- Job: carry a robot's wrist from the output of its forearm-roll joint. The wrist's housing stands to one side, and the link must make up that offset.
- Datum: the roll joint's centre, z along the roll axis.
- Roll joint's output: a socket of 115 mm bore, 14 deep, opens at z = 80, in a rim that is 128 across with its cover band. Twelve M5 countersunk screws come in radially 8.5 below the mouth. A 4 mm dowel stands 6 above the socket's floor at radius 53.75 on +y, midway between two screws.
- Wrist housing: its axis is parallel, at x = 116. Its shoulder face is at z = 482, with a spigot 89.94 across, 10.7 long and bored 78, pointing back. It has six radial M4 threads 6 from the face and a 3 mm dowel hole at radius 42 on −y, midway between two threads. A band 102 across, 23.2 wide and 1.5 thick covers this joint.
- Cables in a 7 mm sleeve pass through, tied near the wrist by a foot that needs a 4.5 mm hole.
- Peak bending at the roll joint: 333 N m.
- 200 a year, used indoors with some splash.

Two parallel ends 116 mm apart rule out a plain tube. A bolted elbow would add a joint and mass far out on the arm. I cast the crank in A356 on one core, with the cable room following the bend.

The section starts 128 mm round, grows to about 158 across the crank, where the offset is taken up, and ends 102 round at the wrist. The walls are about 4.6 mm measured across the link, which leaves about 3.7 square to the skin where the crank slants most, on its inner side. They are thicker at the wrist, where the skin steps down to the band's seat. Shallow flutes, up to 9 deep, fade out before both ends.

The roll end is a spigot with tapped holes, because the joint offers a socket; the wrist end is a socket with countersinks. Each is turned about its own axis in offset jaws, which need counterweights.

At the spigot, 114.9 outside and 100 inside less twelve holes, the peak gives 333,000 × 57.5 / 3.0 million = 6 MPa. The foundry's wall is ample.

The model, in CadQuery:

```python
"""Forearm."""

from math import cos, radians, sin
import cadquery as cq

FOREARM = 540
JOINT_SIZES = dict(
    name=("Middle", "Small"),
    # skin
    d=(128, 102),
    front=(40, 34),  # where the band begins
    band=(40, 24),
    port=(78, 58),  # the port's shoulder
    # coupling of a spigot in a socket
    socket=(115, 90),
    socket_depth=(14, 11),
    socket_play=(0.07, 0.06),
    spigot_bore=(100, 78),
    web=(6, 5),
    coupling_m=(5, 4),
    coupling_n=(12, 6),
    coupling_row=(8.5, 6),  # from the shoulder
    dowel=(4, 3),
    dowel_l=(12, 10),
)
PORT_FLANGE = 6
BAND_T = 1.5
BAND_TAPE = 0.05
LEAD_IN, BREAK = 0.5, 0.3  # chamfers
FIT = 0.03
DOWEL_PRESS = 0.03
DRAW = 0.05  # a socket's countersinks lie so much deeper than the spigot's threads, so that the cones draw the shoulder tight
FIR_HOLE = 4.5
CLEAR = {3: 3.4, 4: 4.5, 5: 5.5, 6: 6.6, 8: 9, 10: 11}
SUNK_HEAD = 2.24  # ISO 10642, times the thread
SUNK = 0.4  # how far a countersunk head lies under the surface


class JointSize:
    """One column of JOINT_SIZES, with the diameters and levels that follow from it."""

    def __init__(self, column):
        for key, row in JOINT_SIZES.items():
            setattr(self, key, row[column])
        self.band_seat = self.d - 2 * BAND_T - 2 * BAND_TAPE
        self.spigot = self.socket - self.socket_play
        self.dowel_r = (self.socket + self.spigot_bore) / 4
        self.z_out = self.front + self.band


MIDDLE, SMALL = [JointSize(column) for column in range(2)]
WRIST_OFFSET = SMALL.z_out + SMALL.port
LINK_WALL, LINK_LEDGE = 4, 8
FLUTES = (45, 135, 225, 315)
FLUTE_HALF = 19  # degrees, on the forearm
FOREARM_ROWS = (  # at even steps along the arm: inner side, outer side, half height, depth of the flutes
    (-64, 64, 64, 0), (-64, 64, 64, 0), (-64, 68, 64, 1), (-60, 82, 66, 6), (-49, 106, 68, 9),
    (-27, 131, 67, 8), (3, 151, 64, 5), (35, 163, 59, 2), (58, 167, 53, 0), (65, 167, 51, 0))


def turned(points, frame):
    """A half section as (radius, z), revolved about the frame's axis."""
    solid = cq.Workplane("XZ").polyline(points).close().revolve(360, (0, 0, 0), (0, 1, 0))
    return solid.val().moved(frame)


def polar(radius, angle, z=0):
    return cq.Vector(radius * cos(radians(angle)), radius * sin(radians(angle)), z)


def radial(radius, angle, z):
    """A place on a round wall, with its z pointing outward."""
    return cq.Location(cq.Plane(polar(radius, angle, z), xDir=(0, 0, 1), normal=polar(1, angle)))


def bored(part, places, d, depth):
    drill = cq.Workplane("XY").circle(d / 2).extrude(-depth).val()
    return part.cut(cq.Compound.makeCompound([drill.moved(place) for place in places]))


def sink_d(m):
    return SUNK_HEAD * m + 2 * SUNK


def countersunk(part, places, m, depth):
    top, hole = sink_d(m) + 2 * BREAK, CLEAR[m]
    profile = [
        (0, BREAK), (top / 2, BREAK), (hole / 2, BREAK - (top - hole) / 2), (hole / 2, -depth), (0, -depth)]
    return part.cut(cq.Compound.makeCompound([turned(profile, place) for place in places]))


def coupling_holes(s, frame, d, draw=0):
    return [frame * radial(d / 2, 360 * (k + 0.5) / s.coupling_n, -s.coupling_row - draw) for k in range(s.coupling_n)]


def spigot_l(s):
    return s.socket_depth - BREAK


def dowel_in_socket(s, frame):
    return frame * cq.Location((s.dowel_r, 0, -s.socket_depth))


def dowel_in_spigot(s, frame):
    return frame * cq.Location((s.dowel_r, 0, -spigot_l(s)), (1, 0, 0), 180)


def dowel_depth(s):
    return s.dowel_l - s.web + 1.5


def drill_socket(part, s, frame, web):
    part = countersunk(
        part, coupling_holes(s, frame, s.band_seat, DRAW), s.coupling_m, (s.band_seat - s.socket) / 2 + 1)
    return bored(part, [dowel_in_socket(s, frame)], s.dowel - DOWEL_PRESS, web + 1)


def drill_spigot(part, s, frame):
    part = bored(part, coupling_holes(s, frame, s.socket), s.coupling_m, (s.socket - s.spigot_bore) / 2 + 1)
    return bored(part, [dowel_in_spigot(s, frame)], s.dowel + FIT, dowel_depth(s))


def spigot_outline(s):
    end, r, chamfer = -spigot_l(s), s.spigot / 2, 2 * LEAD_IN
    return [(s.spigot_bore / 2, end), (r - chamfer, end), (r, end + chamfer), (r, 0), (s.spigot_bore / 2, 0)]


FOREARM_START, FOREARM_END = MIDDLE.z_out, FOREARM - SMALL.port
FOREARM_LOW_COUPLING = cq.Location(cq.Plane((0, 0, FOREARM_START), xDir=(0, 1, 0), normal=(0, 0, 1)))
FOREARM_HIGH_COUPLING = cq.Location(cq.Plane((WRIST_OFFSET, 0, FOREARM_END), xDir=(0, -1, 0), normal=(0, 0, 1)))


def socket_bore_outline(s):
    """The socket in a link's end, in the coupling's frame."""
    return [(0, 0), (s.socket / 2 + LEAD_IN, 0), (s.socket / 2, -LEAD_IN), (s.socket / 2, -s.socket_depth), (0, -s.socket_depth)]


def socket_room(s):
    """The hollow behind a link's socket, from the band's far edge outward, as (radius, depth)."""
    ledge, inner = s.socket_depth + LINK_LEDGE, s.band_seat / 2 - LINK_WALL
    return [(inner, s.band), (inner, ledge + 3), (inner - 3, ledge), (s.spigot_bore / 2, ledge), (s.spigot_bore / 2, -1), (0, -1)]


def ledge_hole(s, d):
    """For the foot of the harness's tie, at that diameter. Liquid gasket and the band's tape close it."""
    return radial(d / 2, 90, -s.socket_depth - LINK_LEDGE / 2)


def drill_link_end(part, s, frame):
    part = drill_socket(part, s, frame, LINK_LEDGE)
    return bored(part, [frame * ledge_hole(s, s.band_seat)], FIR_HOLE, (s.band_seat - s.spigot_bore) / 2 + 1)


def forearm_section(z, inner, outer, high, depth, wall):
    """Four crowned sides with a flute between each two."""
    middle, wide = (inner + outer) / 2, (outer - inner) / 2

    def point(angle, sunk):
        return cq.Vector(middle + (wide - wall - sunk) * cos(radians(angle)), (high - wall - sunk) * sin(radians(angle)), z)

    edges = []
    for flute in FLUTES:
        edges.append(cq.Edge.makeSpline([point(flute + FLUTE_HALF * k / 3, depth * (1 - (k / 3) ** 2)) for k in range(-3, 4)]))
        edges.append(cq.Edge.makeSpline([point(flute + 45 + (45 - FLUTE_HALF) * k / 3, 0) for k in range(-3, 4)]))
    return cq.Wire.assembleEdges(edges)


def forearm_body(wall=0):
    """The cranked, fluted tube up to the wrist's band, or with a wall, the room in it."""
    step = (FOREARM_END - SMALL.band - FOREARM_START) / (len(FOREARM_ROWS) - 1)
    walls = [wall * 1.15] * (len(FOREARM_ROWS) - 1) + [wall and wall + BAND_T + 1]
    sections = [forearm_section(FOREARM_START + k * step, *row, w) for k, (row, w) in enumerate(zip(FOREARM_ROWS, walls))]
    return cq.Workplane(obj=cq.Solid.makeLoft(sections))


def forearm_room():
    """The whole hollow, with the flange behind the spigot and the ledge behind the socket."""
    start = cq.Workplane("XY", origin=(0, 0, FOREARM_START))
    return (
        forearm_body(LINK_WALL)
        .cut(start.box(400, 400, 2 * PORT_FLANGE))
        .union(start.circle(MIDDLE.spigot_bore / 2).extrude(MIDDLE.socket_depth, both=True))
        .union(turned([(0, -SMALL.band), *[(r, -z) for r, z in socket_room(SMALL)]], FOREARM_HIGH_COUPLING))
    )


# the band's seat
band_seat = cq.Workplane("XY").circle(SMALL.band_seat / 2).extrude(-SMALL.band).val().moved(FOREARM_HIGH_COUPLING)

arm = (
    forearm_body()
    .union(turned(spigot_outline(MIDDLE), FOREARM_LOW_COUPLING))
    .union(band_seat)
    .cut(forearm_room())
    .cut(turned(socket_bore_outline(SMALL), FOREARM_HIGH_COUPLING))
)
arm = drill_spigot(arm, MIDDLE, FOREARM_LOW_COUPLING)
arm = drill_link_end(arm, SMALL, FOREARM_HIGH_COUPLING)

result = arm
```
